Behind the wearer's pelvis, a walking brace has a rocker that turns on a fixed 20 mm stud, 20.07 mm at its seat, and this part must hold the stud square to a flat metal band 7.94 mm thick; sweat reaches it, and 20 are needed a year. With the stud's axis on the band's rear face as datum, x across and y up, the band has a 30 mm hole on the axis for the stud's 28 mm head, and 5.5 mm holes at (0, 36) and (±46, −25) for M5 screws, 14 mm long, that enter from the front; other plates lie on the same face above y = 54 at the middle, above y = 35 beyond x = ±32, and below y = −37. A 35 mm thrust washer bears on the rear face round the stud, which push rods load with 1.7 kN up or down, acting 46 mm in front of the band's rear face.

The load tips the stud more than it shears it: 1.7 kN × 46 mm = 78 N m. Over the 61 mm between the top screw and the lower pair, that is 1.3 kN in the top screw.

A flat plate of 7075-T6, 6.35 mm thick, gives the M5 screws 6 mm of thread without letting them come through. It is cut by laser; the stud's seat is then bored and the three holes tapped. A 0.4 mm lead-in on the front guides the stud, which is pressed in from there.

The outline is a rounded triangle, about 121 × 81 mm, drawn round the three screws with 9 mm corners, so it stays clear of the plates above and below. Two 20 mm windows at (±29, −13) save 11 g. Their edges stay 21.8 mm from the axis, outside the thrust washer's 17.5 mm radius. Tumbling breaks the edges; how the bare metal stands sweat is to be tested.

CAD program (FreeCAD, mm):

```python
"""Pivot anchor."""

import FreeCAD as App
import Part
from FreeCAD import Vector

LEAD_IN = 0.4
ANCHOR_THICK = 6.35
ANCHOR_SCREWS = [(0, 36), (-46, -25), (46, -25)]
ANCHOR_WINDOWS, ANCHOR_WINDOW_D = [(-29, -13), (29, -13)], 20
PIVOT_D = 20


def lead_in(d):
    return Part.makeCone(d / 2 + LEAD_IN, d / 2, LEAD_IN)


def hole(x, y, d):
    return Part.makeCylinder(d / 2, ANCHOR_THICK + 2, Vector(x, y, -1))


points = [(0, 53), (-19, 26), (-64, -22), (-52, -35), (52, -35), (64, -22), (19, 26)]
blank = Part.makePolygon([Vector(x, y, 0) for x, y in points + points[:1]])
anchor = Part.Face(blank).extrude(Vector(0, 0, ANCHOR_THICK))
corners = [e for e in anchor.Edges if e.BoundBox.ZLength > ANCHOR_THICK / 2]
anchor = anchor.makeFillet(9, corners)

for x, y in ANCHOR_WINDOWS:
    anchor = anchor.cut(hole(x, y, ANCHOR_WINDOW_D))
anchor = anchor.cut(hole(0, 0, PIVOT_D))
anchor = anchor.cut(lead_in(PIVOT_D))
for x, y in ANCHOR_SCREWS:
    anchor = anchor.cut(hole(x, y, 5))

result = anchor
Part.show(result)
```
